- Rear shell of a toy robot's left upper arm. Datum: the shoulder's lift axis, which runs front to back, and the seam with the front shell; mm, up positive.
- Front shell: seam half widths 8.2 at -35.2, 9.7 at -21, 10.5 at -8, 11.2 at 0, 7.6 at 8; top at 10.6. A pin 5 across on the lift axis reaches 5.5 past the seam, and a boss 4.2 across at -15.5 reaches 1. Both are bored for 2 x 8 tapping screws. From -19 to -10.5 both edges have a lip 1 thick and 1 high, 1.1 under the surface.
- Shoulder tongue: 8 thick, radius 9.2, between the shells; bore 5.4, with a counterbore 8.04 across and 2.8 deep in each face. The arm lifts 80° past a shoulder face 11.6 inboard, until the end of its slot meets a crest of radius 10.6 on top of the tongue.
- Elbow link: journal 8.6 across from -35.4 to -33.3, a 12.4 flange above it, and a rubber ring (bore 5, cord 2) at -28.3. It turns all round against 54 mN m.
- Handled by children, indoors.
- Make 100,000 a year.

Half the shoulder's pivot and half the elbow's swivel lie in this shell. Injection moulded ABS gives a stiff, coloured skin with all the seats inside; the wall is 1.6 mm.

On the lift axis a tube ends 4.2 mm behind the seam, with a cross of ribs. The ribs are the thrust face for the tongue, at 0.2 mm of play: they reach 5.6 mm from the axis, past the tongue's 8.04 mm counterbore, while the tube, 7.4 mm across, lies over that counterbore and doesn't touch. A socket 1.3 mm deep takes the end of the front shell's pin, so the pin is held at both ends and the screw isn't bent. A second tube at -15.5 closes the middle. Both screws sink in wells from behind.

At the bottom, half an 8.8 mm hole carries the journal, and its wall holds the flange. A rib with half an 8.04 mm bore squeezes the rubber ring for the twist's friction.

The crown stays within 11.2 mm of the lift axis, so it passes the shoulder face at 11.6 mm. Rebates along both edges take the lips and keep the seam flush.

The model, in FreeCAD:

```python
"""Left upper arm back."""

import math
import FreeCAD as App
import Part
from FreeCAD import Vector

WALL, RIB = 1.6, 1.3
DRAFT, PIN_DRAFT, LEAN, SHUT_OFF = 1.0, 0.6, 1.5, 3  # walls; bosses and ribs; skins at their seam; edges of windows
PLAY, SNUG = 0.2, 0.1  # each side of a running fit; of a piece that is trapped
LEAD = 0.3  # the chamfer that leads a peg into its hole
LIP_T, LIP_H = 1, 1  # at a seam one half's lip lies behind the other's skirt; both are this thick
FAR, PAST = 40, 0.15  # longer than any half shell is deep; how far its room reaches past the seam
UPPER_ARM_L = 46
# height, half width, depth behind the seam, fullness
UPPER_ARM = ((-35.2, 8.2, 8.2, 2), (-32.5, 9.4, 9.4, 2), (-21, 9.7, 9.7, 2), (-8, 10.5, 10.2, 2.3),
             (0, 11.2, 10.4, 2.5), (4.5, 10.2, 10.1, 2.6), (8, 7.6, 8.8, 2.6), (10, 4.4, 6.2, 2.4),
             (10.6, 2, 3, 2))
UPPER_ARM_LIPS = ((1, -19, -10.5), (-1, -19, -10.5))
CLEAR_D = 2.3
BOSS_D, SOCKET = 4.2, 1.3
WELL_D, WELL_FLOOR = 4.3, 1.5
TONGUE_R, TONGUE_HALF = 9.2, 4
SLOT_END = 6
POST_D = 5
PIVOT_RING = (5, 2, 0.24)
CUFF_Z, BUTTON_Z, BUTTON_D = -21, -26.5, 6.6
ARM_PANEL = (10.4, -7, 0.35)
# place in the seam (x, z), depth at which the halves meet, diameter of the boss
UPPER_ARM_SCREWS = (((0, 0), TONGUE_HALF + PLAY + SOCKET, POST_D), ((0, -15.5), 1, BOSS_D))
TWIST_PEG = (8.6, 12.4, 1.9)
TWIST_RING_Z = 17.7


def post(at, start, end, d, draft=PIN_DRAFT):
    """A round boss, pin or hole along y, d across at its start, that widens by its draft toward its end."""
    base, way, length = Vector(at[0], start, at[1]), Vector(0, 1, 0), end - start
    if draft:
        shape = Part.makeCone(d / 2, d / 2 + length * math.tan(math.radians(draft)), length, base, way)
    else:
        shape = Part.makeCylinder(d / 2, length, base, way)
    return shape.rotated(base, way, 34)


def upright(low, high, d):
    """A cylinder on the z axis, with its seam edge in front."""
    return Part.makeCylinder(d / 2, high - low, Vector(0, 0, low)).rotated(Vector(0, 0, 0), Vector(0, 0, 1), -90)


def box(u0, u1, v0, v1):
    return [(u0, v0), (u1, v0), (u1, v1), (u0, v1)]


def inset(points, by):
    """A counterclockwise outline with each side moved inward."""
    moved = []
    for i, here in enumerate(points):
        before, after = points[i - 1], points[(i + 1) % len(points)]
        a = Vector(here[0] - before[0], here[1] - before[1], 0).normalize()
        b = Vector(after[0] - here[0], after[1] - here[1], 0).normalize()
        step = by / (1 + a.dot(b))
        moved.append((here[0] - (a.y + b.y) * step, here[1] + (a.x + b.x) * step))
    return moved


def prism(points, start, end, draft=DRAFT):
    """An outline in x and z carried along y from start to end, narrowing by its draft on the way."""
    far = inset(points, abs(end - start) * math.tan(math.radians(draft)))
    wires = [Part.makePolygon([Vector(x, y, z) for x, z in [*outline, outline[0]]])
             for y, outline in ((start, points), (end, far))]
    return Part.makeLoft(wires, True, True)


def rib(points, tip, root, draft=PIN_DRAFT):
    """A rib or pocket that has its outline at the tip and widens toward the root."""
    return prism(points, tip, root, -draft)


def turned(profile, axis=Vector(0, 0, 1), at=Vector(0, 0, 0), start=-90):
    """A ring or stud from its profile of (radius, place along the axis)."""
    face = Part.Face(Part.makePolygon([Vector(r, 0, along) for r, along in [*profile, profile[0]]]))
    solid = Part.makeSolid(face.revolve(Vector(0, 0, 0), Vector(0, 0, 1), 360).Shells[0])
    solid.Placement = App.Placement(at, App.Rotation(Vector(0, 0, 1), axis) * App.Rotation(Vector(0, 0, 1), start))
    return solid


def peg_hole(at, mouth, bottom, d, lead=LEAD):
    """A hole that is d across at its chamfered mouth."""
    r = d / 2
    profile = [(0, mouth - SNUG), (r + lead + SNUG, mouth - SNUG), (r, mouth + lead), (r, bottom), (0, bottom)]
    return turned(profile, Vector(0, 1, 0), Vector(at[0], 0, at[1]))


def half_space(depth=0):
    """All that lies behind the seam."""
    return Part.makeBox(400, 200 - depth, 600, Vector(-200, depth, -200))


def slopes(rows, k):
    """Of each size, at both ends of the stretch that leads up to row k."""
    def rate(j, i):
        return (rows[j][i] - rows[j - 1][i]) / (rows[j][0] - rows[j - 1][0])

    def mean(here, near):
        return 2 * here * near / (here + near) if here * near > 0 else 0

    return [[mean(rate(k, i), rate(j, i)) for j in (max(k - 1, 1), min(k + 1, len(rows) - 1))] for i in range(1, 4)]


def row_at(rows, z):
    """The row at any height, on curves that pass through the given rows and never overshoot them."""
    z = min(max(z, rows[0][0]), rows[-1][0])
    k = min(sum(row[0] <= z for row in rows), len(rows) - 1)
    step = rows[k][0] - rows[k - 1][0]
    t, sizes = (z - rows[k - 1][0]) / step, []
    for i, (p, q) in enumerate(slopes(rows, k), 1):
        sizes.append((1 + 2 * t) * (1 - t) ** 2 * rows[k - 1][i] + t * (1 - t) ** 2 * step * p
                     + t * t * (3 - 2 * t) * rows[k][i] + t * t * (t - 1) * step * q)
    return sizes


def row_under(rows, z, wall):
    """The row one wall under the skin: where a ball of that radius rolls along its inside."""
    if not wall:
        return (z, *row_at(rows, z))
    ball = [(row_at(rows, z + wall * math.sin(a)), wall * math.cos(a))
            for a in (math.radians(k) for k in range(-90, 91, 6))]
    inmost = min if wall > 0 else max
    return (z, inmost(r[0] - w for r, w in ball), inmost(r[1] - w for r, w in ball), row_at(rows, z)[2])


def section(row, lean):
    """One half of a skin's section, from seam to seam and a little past; it leans in from there by its draft."""
    z, half, height, n = row
    slope, points = min(lean, 0.25 * half / height), []
    for k in range(17):
        c, s = math.cos(k * math.pi / 16), abs(math.sin(k * math.pi / 16))
        r = (abs(c) ** n + s ** n) ** (-1 / n)
        points.append(Vector((half - slope * height * r * s) * r * c, height * r * s, z))
    ways = [Vector(-slope, way, 0) * (height * math.pi / 16) for way in (1, -1)]
    points = [points[0] - ways[0] * 0.5, *points, points[-1] + ways[1] * 0.5]
    curve = Part.BSplineCurve()
    curve.interpolate(Points=points, InitialTangent=ways[0], FinalTangent=ways[1],
                      Parameters=[-0.5, *[float(k) for k in range(17)], 16.5])
    return Part.Wire([curve.toShape(), Part.makeLine(points[-1], points[0])])


def upper_arm_form(wall=0.0):
    """The lofted half body behind the seam. With a wall: the room under it, which reaches a little past the seam."""
    ends = (UPPER_ARM[0][0] + wall, UPPER_ARM[-1][0] - wall)
    a, b = UPPER_ARM[:2]
    rows = (tuple(p - (q - p) * 0.6 / (b[0] - a[0]) for p, q in zip(a, b)), *UPPER_ARM)
    low, high = ends[0] - 0.6, ends[1]
    fine = [row_under(rows, low + (high - low) * k / 400, wall) for k in range(401)]
    run = [0]
    for a, b in zip(fine, fine[1:]):
        run.append(run[-1] + math.hypot(b[0] - a[0], max(abs(b[i] - a[i]) for i in (1, 2))))
    count, sections = min(max(round(run[-1] / 2), 6), 40), []
    for k in range(count + 1):
        place = run[-1] * k / count
        j = min(sum(length <= place for length in run), 400)
        a, b, t = fine[j - 1], fine[j], (place - run[j - 1]) / (run[j] - run[j - 1])
        steep = min(math.hypot(1, (b[1] - a[1]) / (b[0] - a[0])), 2)
        sections.append(section([p + (q - p) * t for p, q in zip(a, b)], math.tan(math.radians(LEAN)) * steep))
    body = Part.makeLoft(sections, True, False, False, 8)
    return body.common(prism(box(-100, 100, ends[0], ends[1] + 5), -PAST if wall else 0, FAR))


def both_ways(points, depth, draft=DRAFT):
    """An outline drafted to both sides of a seam."""
    return prism(points, 0, depth, draft).fuse(prism(points, 0, -depth, draft))


def rooted(*features):
    """Bosses and ribs, ended in the middle of the wall that they stand on."""
    beyond_wall = half_space(-PAST / 2).cut(upper_arm_form(WALL / 2))
    return features[0].multiFuse(list(features[1:])).cut(beyond_wall)


def tube(screw):
    at, meet, d = screw
    return post(at, meet - SOCKET, FAR, d + 2.4)


def well(screw):
    """The socket for the boss, the hole for the shank and the well for the head."""
    at, meet, d = screw
    socket = peg_hole(at, meet - SOCKET, meet, d + 2 * SNUG)
    return socket.multiFuse([post(at, meet - 0.5, meet + 2, CLEAR_D, 0), post(at, meet + WELL_FLOOR, FAR, WELL_D)])


def pivot_bosses(screw):
    """A screw boss that is also a pivot, with a cross of ribs that is its thrust face."""
    at, meet, d = screw
    reach, start = d + 0.6, meet - SOCKET + 0.02
    cross = [rib(box(at[0] - u, at[0] + u, at[1] - v, at[1] + v), start, FAR)
             for u, v in ((reach, RIB / 2), (RIB / 2, reach))]
    return [tube(screw), *cross]


def lip_rebate(way, low, high):
    """The rebate along the skin's seam for the other half's lip."""
    outer, inner, more = LIP_T, 2 * (LIP_T + SNUG), PLAY
    heights = [low - more + (high - low + 2 * more) * k / 12 for k in range(13)]
    edges, points = [], []
    for wall in (outer, inner):
        side = [Vector(way * row_under(UPPER_ARM, z, wall)[1], -PAST, z) for z in heights]
        curve = Part.BSplineCurve()
        curve.interpolate(side)
        edges.append(curve.toShape())
        points.append(side)
    a, b = points
    band = Part.Face(Part.Wire([edges[0], Part.makeLine(a[-1], b[-1]), edges[1], Part.makeLine(b[0], a[0])]))
    return band.extrude(Vector(0, LIP_H + 2 * PAST, 0))


def ring_bore(ring):
    """The bore that squeezes a friction ring on its shaft."""
    bore, cord, squeeze = ring
    return bore + 2 * cord * (1 - squeeze)


def upper_arm_openings():
    """The slot for the hub's tongue, whose ends lean for the mould's halves to shut on, and the bearing of the elbow link."""
    floor, low = UPPER_ARM[0][0], -TONGUE_R - SNUG - 0.05
    end = math.radians(SLOT_END)
    slot = [(0, -SNUG), (16 * math.cos(end), 16 * math.sin(end) - SNUG), (16, 14), (-16, 14), (-16, low), (0, low)]
    return [both_ways(slot, TONGUE_HALF + PLAY, SHUT_OFF),
            post((0, 0), -TONGUE_HALF - PLAY, TONGUE_HALF + PLAY, 2 * TONGUE_R + 0.5, 0),
            upright(floor - 2, floor + WALL + 0.5, TWIST_PEG[0] + 2 * SNUG)]


def upper_arm_back():
    r, saddle = row_at(UPPER_ARM, CUFF_Z)[0], TWIST_RING_Z - UPPER_ARM_L
    button = turned([(0, r - 1.3), (BUTTON_D / 2 + 0.2, r - 1.3), (BUTTON_D / 2, r), (BUTTON_D / 2 - 0.6, r + 0.45),
                     (0, r + 0.7)], Vector(1, 0, 0), Vector(0, 0, BUTTON_Z)).common(half_space())
    inside = [rib(box(-12, 12, saddle - 1, saddle + 1), 0, FAR).cut(upright(saddle - 2, saddle + 2, ring_bore(PIVOT_RING))),
              *pivot_bosses(UPPER_ARM_SCREWS[0]), tube(UPPER_ARM_SCREWS[1])]
    width, low, proud = ARM_PANEL
    panel = Part.makeBox(FAR / 2 - 6, width / 2, 1 - low, Vector(6, 0, low))
    corner = [e for e in panel.Edges
              if abs(e.CenterOfMass.y - width / 2) < 1e-6 and abs(e.CenterOfMass.z - low) < 1e-6]
    panel = panel.makeFillet(1.5, corner).common(upper_arm_form(-proud))

    arm = upper_arm_form().multiFuse([button, panel]).removeSplitter()
    arm = arm.cut(upper_arm_form(WALL))
    arm = arm.cut(upper_arm_openings())
    arm = arm.fuse(rooted(*inside)).removeSplitter()
    arm = arm.cut([well(screw) for screw in UPPER_ARM_SCREWS])
    arm = arm.cut([lip_rebate(*stretch) for stretch in UPPER_ARM_LIPS])
    arm = arm.cut(turned([(r - 0.45, CUFF_Z - 0.15), (r + 1, CUFF_Z - 1.1), (r + 1, CUFF_Z + 1.1),
                          (r - 0.45, CUFF_Z + 0.15)]))  # the cuff's groove
    return arm.removeSplitter()


result = upper_arm_back()
Part.show(result)
```
